- Stops slack chains and hoses from jumping off the wheels on top of a lifting ram.
- Datum: the wheels' common axis (height 0) and the ram's centreline (y = 0).
- The ram's head is a block 112 wide, top face at 50, with two M8 threads 22 deep at y = -28 and 28.
- Two chain sheaves, 50 wide, are centred at y = -81 and 81; the chain's outer edge runs at radius 89.
- A hose pulley, 76 wide, is centred at y = 144.5. Its rim has radius 93, and the 16 mm hoses lie level with it. An 8 mm cable runs beside them, its top 4 below the rim.
- Moving plates pass at y = -235 and 235.
- Allow 200 N upwards from a slack hose at the far end.
- Travels 1,200 up and down; indoors.
- 30 a year.

One T-shaped plate on edge covers all three wheels. I cut it from 20 mm S355, drill it and paint it.

The bar's underside is at 97: 4 mm over the pulley's rim and 8 mm over the chain. Neither a 16 mm hose, the 8 mm cable nor the chain can climb out through that. The bar runs from y = -106.5 to 182.5, level with the outer wheels' faces, and stays 52 mm clear of the moving plates.

The stem is 90 mm wide and stands on the ram's head. Two 9 mm holes run down its full 65 mm, so M8 x 80 screws hold it from above with 15 mm of thread. The longer arm overhangs the stem by 137 mm; 200 N at its end gives about 25 MPa in the 18 x 20 section. The stem's inner corners have a radius of 5.

The part in OpenSCAD (millimetres):

```openscad
// Pulley keeper, drawn flat: x is the brief's y, y is the height from the wheels' axis, and z is the plate's thickness.

$fn = 96;
eps = 0.01;

CLEAR_8 = 9;  // clearance hole
FREE_HEAD = 112;
FREE_HEAD_H = 100;
SHEAVE_W = 50;
END_PLAY = 0.25;
FREE_CHAIN_Y = (FREE_HEAD + SHEAVE_W) / 2 + END_PLAY;
LINES = [20, 16, 16, 8];
PULLEY_R = 93;
PULLEY_RIM = 3;
PULLEY_RIB = 2;
PULLEY_W = 2 * PULLEY_RIM + LINES * [1, 1, 1, 1] + len(LINES) * (1 + PULLEY_RIB) - PULLEY_RIB;
FREE_HOSE_Y = FREE_CHAIN_Y + (SHEAVE_W + PULLEY_W) / 2 + END_PLAY;
HOSE_KEEP = 4;  // the gap over the hose pulley's rim
KEEPER_TOP = 115;
PULLEY_KEEPER_T = 20;
PULLEY_KEEPER_SCREWS = [-28, 28];
FREE_END = FREE_CHAIN_Y + SHEAVE_W / 2 + END_PLAY;

under = PULLEY_R + HOSE_KEEP;
end = FREE_HOSE_Y + PULLEY_W / 2;

module oblong(x0, x1, y0, y1) {
    translate([x0, y0]) square([x1 - x0, y1 - y0]);
}

module flat() {
    // rounds the inner corners where the foot meets the bar
    offset(r = -5) offset(delta = 5) union() {
        oblong(-45, 45, FREE_HEAD_H / 2, KEEPER_TOP);
        oblong(-FREE_END, end, under, KEEPER_TOP);
    }
}

module keeper() {
    difference() {
        linear_extrude(PULLEY_KEEPER_T) flat();
        for (x = PULLEY_KEEPER_SCREWS)
            translate([x, KEEPER_TOP + eps, PULLEY_KEEPER_T / 2])
                rotate([90, 0, 0])
                    cylinder(d = CLEAR_8, h = KEEPER_TOP - FREE_HEAD_H / 2 + 2 * eps);
    }
}

keeper();
```
